The coil of a contactor's magnet needs a former that also holds the fixed core down. Heights are from the core's yoke; x and y are from the centre leg's axis.

- Centre leg: 22 (x) × 18 (y), 24 high. The armature's equal leg enters from above.
- Outer legs begin at y = ±22.
- Winding: 3,400 turns of 0.224 mm copper wire, machine wound.
- The frame offers a seat 28.4 wide at 26.5, out to x = ±42; its top is at 29.
- Four housing ribs press down at 29, from x = ±16 to ±41, at y = ±13.
- A return spring, 32.5 inside, stands at 29.
- Two screw terminals, strips 7 × 1.6, lie at 29 and y = ±7. Their wire screws are at x = 49, in threaded collars 4.6 across and 1.4 deep under the strips. Tapping screws of 2.9 mm enter the strips from below at x = 35. Their tails pass down at x = 26.5. Room ends at x = 57.5.
- The core pulls up with as much as 480 N; 130 °C.
- 20,000 a year.

At 130 °C, with soldered leads close by, I choose glass-filled PPS, injection moulded with two slides for the winding room.

The wire holds 134 mm² of copper. A room 9.7 deep and 25 high gives 242 mm², a fill of 0.55. The cheeks measure 47 × 43, leaving 0.5 mm to the outer legs.

The core's pull enters at the lower cheek and climbs the tube to wings under the four ribs. The loaded part of the tube is thinnest just below the upper cheek, about 1 mm, as the bore widens there so that the armature runs clear. Its section there is about 88 mm², so 480 N gives 5.5 N/mm².

The wings and terminal shelf form one 28 mm wide strip, level with the upper cheek. Nothing stands between the planes of the cheeks, so the wire runs in freely. The terminals are screwed on after winding, and slots in the lower cheek let the leads out. The tube rises 3 mm above the shelf and centres the spring.

The part in CadQuery (millimetres):

```python
"""Bobbin. Nothing stands between the planes of its cheeks, where the wire runs in; the terminals go on after winding.
Here z is from the contactor's back: the yoke's face, the brief's zero, lies at z = 16."""

import cadquery as cq

DRAFT = 0.5
WALL = 2.5
PLAY = 0.2
COLLAR_HOLE = 4.9
BEND_R = 2
BODY = (84, 114)
FRAME_H = 45
STACK = 22
CENTRE_LEG = 18
YOKE = 11
CORE_Z = 5
CORE_H = 35
BOBBIN_Z, BOBBIN_FLANGE, BOBBIN_TUBE, CHEEK_T, WING_W, SHELF_X = CORE_Z + YOKE, (47, 43), (25.6, 21.6), 1.5, 28, 55
COIL_Y = 7
COIL_TAIL_X = 26.5
COIL_FIX_X = 35
COIL_SCREW_X = 49
STRIP_W = 7
STRIP_T = 1.6
FIX_HOLE = 3.2
SIDES = (1, -1)


def level(z):
    return cq.Workplane("XY", origin=(0, 0, z))


def slab(size, z0, z1, r):
    return level(z0).rect(*size).extrude(z1 - z0).edges("|Z").fillet(r)


def both_ends(x, y):
    return [(x, s * y) for s in SIDES]


under = FRAME_H - WALL
top = FRAME_H + 3
wing_x = 0.5 - BODY[0] / 2

# wings and terminal shelf
shelf = level(under).center(wing_x, 0).rect(SHELF_X - wing_x, WING_W, centered=(False, True)).extrude(WALL)

body = (
    slab(BOBBIN_FLANGE, BOBBIN_Z, BOBBIN_Z + CHEEK_T, r=6)
    .union(slab(BOBBIN_TUBE, BOBBIN_Z, top, r=2))
    .union(slab(BOBBIN_FLANGE, under, FRAME_H, r=6))
    .union(shelf)
)

bore = level(top).rect(STACK + 2 * 0.45, CENTRE_LEG + 2 * 0.45).extrude(BOBBIN_Z - top, taper=DRAFT)

# the armature runs clear
mouth_plan = cq.Sketch().rect(STACK + 2 * 0.85, CENTRE_LEG + 2 * 0.85).vertices().fillet(1)
mouth = level(top).placeSketch(mouth_plan).extrude(CORE_Z + CORE_H - 1 - top, taper=DRAFT)

# slots for the leads
lead_x = BOBBIN_TUBE[0] / 2 + 0.5
leads = (
    level(BOBBIN_Z)
    .pushPoints(both_ends(lead_x, COIL_Y))
    .rect(SHELF_X - lead_x, 2 * 1.3, centered=(False, True))
    .extrude(CHEEK_T)
)

fix_holes = level(under).pushPoints(both_ends(COIL_FIX_X, COIL_Y)).circle(FIX_HOLE / 2).extrude(WALL)
collar_holes = level(under).pushPoints(both_ends(COIL_SCREW_X, COIL_Y)).circle(COLLAR_HOLE / 2).extrude(WALL)
strip_slots = (
    level(under)
    .pushPoints(both_ends(COIL_TAIL_X + BEND_R / 2, COIL_Y))
    .rect(STRIP_T + BEND_R + 2 * PLAY, STRIP_W + 2 * PLAY)
    .extrude(WALL)
)

result = body.cut(bore).cut(mouth).cut(leads).cut(fix_holes).cut(collar_holes).cut(strip_slots)
```
